One end of a panelboard's sheet-steel box has no conduits and must be closed. Measure x from the box's middle, y inward from its end, and z from its outside back.

- The box is 607 mm wide inside. Its back's inner face is at z = 1.5.
- Its two front lips lie at z = 195.5 to 197 and run outward from x = ±285.
- A flat front covers the end at z = 197. Ledges on the front's back start at y = 33.5.
- The box's sides have 5.3 mm holes at y = 13, z = 50 and 150, for 4.8 mm tapping screws.
- The wall goes in last, from the open end, with the front already in place and only hand tools at hand.
- It sees handling loads only, in dry rooms.
- Yearly need: 2,000.

This wall has to slide into a finished box and be screwed from outside, so it is a shallow tray: a flat sheet with four flanges, all pointing inward. It is laser cut from 1.5 mm galvanised steel and bent on the brake, which needs no dedicated die.

Over its side flanges it measures 606 mm, 1 mm less than the box's inside width. The flanges are 22 mm deep, which leaves 11.5 mm to the ledges behind the front. The screw holes, 13 mm in, then lie between the bend and the free edge. They are 3.8 mm pilots, so the screws cut their own thread and nobody has to hold a nut inside.

The back flange lies on the box's back. The front flange lies at z = 196.5, 0.5 mm behind the front, and backs the front's end when it is pressed in. It stops at x = ±284, 1 mm short of each lip. The other flanges stop 3.5 mm short of the corners, so that neighbouring bends do not run into each other.

The wall needs play to slide in. The opening is 607 mm wide, with 195.5 mm between the box's back and the front, and in a wall of just that size a bend that comes out slightly large makes it jam. So it is 606 mm wide and 195 mm high, with the height taken off at the front. The screws then draw the box's sides in against it, which leaves 0.5 mm between the front flange and each lip.

CAD program (build123d, mm):

```python
"""Blank end wall."""

import math
from build123d import *

PILOT_48 = 3.8
BOX_W = 610
BOX_D = 197
BOX_LIP = 20
SHEET = 1.5  # 16 gauge as metric stock
END_FLANGE, END_SCREW_Y, END_SCREW_Z = 22, 13, (50, 150)
END_PLAY = 0.5  # at each side, and behind the front


def turned(point, angle, about=(0, 0)):
    """A point (x, z), given from a pivot, after the pivot has turned about +y."""
    c, s = math.cos(math.radians(angle)), math.sin(math.radians(angle))
    return (about[0] + point[0] * c + point[1] * s, about[1] - point[0] * s + point[1] * c)


def less(a, b):
    return (a[0] - b[0], a[1] - b[1])


def heading(a, b):
    return math.degrees(math.atan2(b[1] - a[1], b[0] - a[0]))


def slope(angle):
    return math.tan(math.radians(angle))


SIDES = (-1, 1)
CUT = Mode.SUBTRACT


def discs(plane, d, places):
    with BuildSketch(plane) as sketch:
        with Locations(*places):
            Circle(d / 2)
    return sketch.sketch


def strip(plane, start, way, moves, t):
    """The section of a bent strip. Its middle line leaves start at the angle way; a move is a length, or (angle to the left, inside radius)."""
    with BuildSketch(plane) as sketch:
        with BuildLine():
            tips = []
            for side in SIDES:
                angle = way
                first = at = turned((0, side * t / 2), -angle, start)
                for move in moves:
                    if isinstance(move, tuple):
                        centre = turned((0, math.copysign(move[1] + t / 2, move[0]) - side * t / 2), -angle, at)
                        half, to = (turned(less(at, centre), -move[0] * share, centre) for share in (0.5, 1))
                        ThreePointArc(at, half, to)
                        angle += move[0]
                    else:
                        to = turned((move, 0), -angle, at)
                        Line(at, to)
                    at = to
                tips.append((first, at))
            for pair in zip(*tips):
                Line(*pair)
        make_face()
    return sketch.sketch


def folds(points, t, radius):
    """The flats and bends of a strip whose middle line has these corners."""
    ways = [heading(a, b) for a, b in zip(points, points[1:])]
    bends = [0, *((b - a + 180) % 360 - 180 for a, b in zip(ways, ways[1:])), 0]
    setbacks = [(radius + t / 2) * slope(abs(bend) / 2) for bend in bends]
    moves = []
    for k in range(len(ways)):
        moves += [math.dist(points[k], points[k + 1]) - setbacks[k] - setbacks[k + 1], (bends[k + 1], radius)]
    return moves[:-1]


def folded(plane, points, t, radius=None):
    """A sheet section along the corners of its middle line, bent at one thickness unless a radius is given."""
    return strip(plane, points[0], heading(*points[:2]), folds(points, t, radius or t), t)


x, y, bend = BOX_W / 2 - 1.5 * SHEET - END_PLAY, SHEET / 2, 2 * SHEET + 0.5
low, high = 1.5 * SHEET, BOX_D - SHEET / 2 - END_PLAY
with BuildPart() as wall:
    extrude(folded(Plane.XY.offset(SHEET + bend), [(-x, END_FLANGE), (-x, y), (x, y), (x, END_FLANGE)], SHEET), BOX_D - SHEET - END_PLAY - 2 * bend, dir=(0, 0, 1))
    extrude(folded(Plane.YZ, [(END_FLANGE, low), (y, low), (y, BOX_D / 2)], SHEET), BOX_W / 2 - SHEET - END_PLAY - bend, both=True)
    extrude(folded(Plane.YZ, [(END_FLANGE, high), (y, high), (y, BOX_D / 2)], SHEET), BOX_W / 2 - BOX_LIP - 1, both=True)
    extrude(discs(Plane.YZ, PILOT_48, [(END_SCREW_Y, z) for z in END_SCREW_Z]), BOX_W, both=True, mode=CUT)

result = wall.part
```
